- Frames the left rear light strip of a driverless truck and fills the gap between drive wheel and corner guard. 40 a year.
- Datum: x from the truck's middle (left is negative), y forward from its rear, z from the floor.
- Sits against a flat steel panel at y 60.1.
- Light strip: 136 x 24 x 10 mm, centred at x -202, z 66. Two M4 screws, 60 mm either side of its centre, reach through into the panel. Its lead leaves from the middle of its back.
- Neighbours: the corner guard begins at x -363; the wheel opening ends at x -114; the skirt's lower edge is at z 97.
- Keep 12 mm or more off the floor, and nothing behind y 0.
- Carries only itself and the 3 W light. Scuffs and dust are likely.

Forty a year won't pay for a mould, and the outboard end changes section as it reaches out to the rear beside the guard. Powder-printed PA12 gives that shape without supports, and it takes silver paint.

The bezel spans x -124 to -361 and z 14 to 84. The strip lies in a pocket of 140 x 28 mm, so it has 2 mm of play all round. The pocket's floor is at y 54. That puts the strip's face about 3 mm behind the bezel's, where lens and screw heads are out of reach of scuffs. Behind the strip 6.1 mm of nylon is left, with a 12 mm hole for the lead and two 4.5 mm holes. The strip's own screws hold the bezel as well.

Below the light, three pockets open downward, with 4 mm ribs between them and a front wall of about 4 mm. They save powder, and loose powder falls out of them. Another hollow opens at the back of the outboard end.

The model, in CadQuery:

```python
"""Light bezel left."""

import cadquery as cq

SIDES = (-1, 1)
T2 = 1.9
CLEAR = {3: 3.4, 4: 4.5, 5: 5.5, 6: 6.6, 8: 9, 10: 11, 12: 13.5, 16: 17.5}
LEG_X = 421
LEG_W = 118
LEG_IN = LEG_X - LEG_W / 2
APRON_Y = 62
APRON_X = 114
GUARD_ZS = (14, 80)
LIGHT_X, LIGHT_Z, LIGHT_Y, LIGHT_SCREW = 202, 66, 44, 60


def block(x0, x1, y0, y1, z0, z1):
    return cq.Workplane("XY", origin=(x0, y0, z0)).box(x1 - x0, y1 - y0, z1 - z0, centered=False)


def make_light_bezel_right():
    back, z0, x0, x1 = APRON_Y - T2, GUARD_ZS[0], APRON_X + 10, LEG_IN - 1
    body = (
        cq.Workplane("YZ", origin=(x0, 0, 0))
        .polyline([(back, z0), (back, 84), (LIGHT_Y - 2, 84), (LIGHT_Y - 4, 46), (4, 34), (2, z0)])
        .close()
        .extrude(x1 - x0)
    )
    hood = (
        cq.Workplane("YZ", origin=(285, 0, 0))
        .polyline([(LIGHT_Y, 30), (LIGHT_Y, 82), (LIGHT_Y - 1, 82), (LIGHT_Y - 3, 30)])
        .close()
        .workplane(offset=x1 - 285)
        .polyline([(LIGHT_Y, 30), (LIGHT_Y, 82), (10, 58), (4, 30)])
        .close()
        .loft(ruled=True)
    )
    corner = cq.Workplane("XY").polyline([(x0, 0), (x0 + 30, 0), (x0, LIGHT_Y - 6)]).close().extrude(60)
    body = body.union(hood).cut(corner)

    for a, b in ((x0 + 34, 236), (240, 298), (302, x1 - 4)):
        pocket = (
            cq.Workplane("YZ", origin=(a, 0, 0))
            .polyline([(back - 4, z0), (back - 4, 44), (LIGHT_Y - 3, 42), (7, 31), (6, z0)])
            .close()
            .extrude(b - a)
        )
        body = body.cut(pocket)

    body = body.cut(block(280, x1 - 4, LIGHT_Y + 1, back, 48, 79))
    body = body.cut(block(LIGHT_X - 70, LIGHT_X + 70, 30, LIGHT_Y + 10, LIGHT_Z - 14, LIGHT_Z + 14))

    rear = cq.Workplane("XZ", origin=(LIGHT_X, back, LIGHT_Z))
    cable = rear.circle(12 / 2).extrude(10)
    screws = (
        cq.Workplane("XZ", origin=(LIGHT_X, back, LIGHT_Z))
        .pushPoints([(s * LIGHT_SCREW, 0) for s in SIDES])
        .circle(CLEAR[4] / 2)
        .extrude(10)
    )
    return body.cut(cable).cut(screws)


result = make_light_bezel_right().mirror("YZ")
```
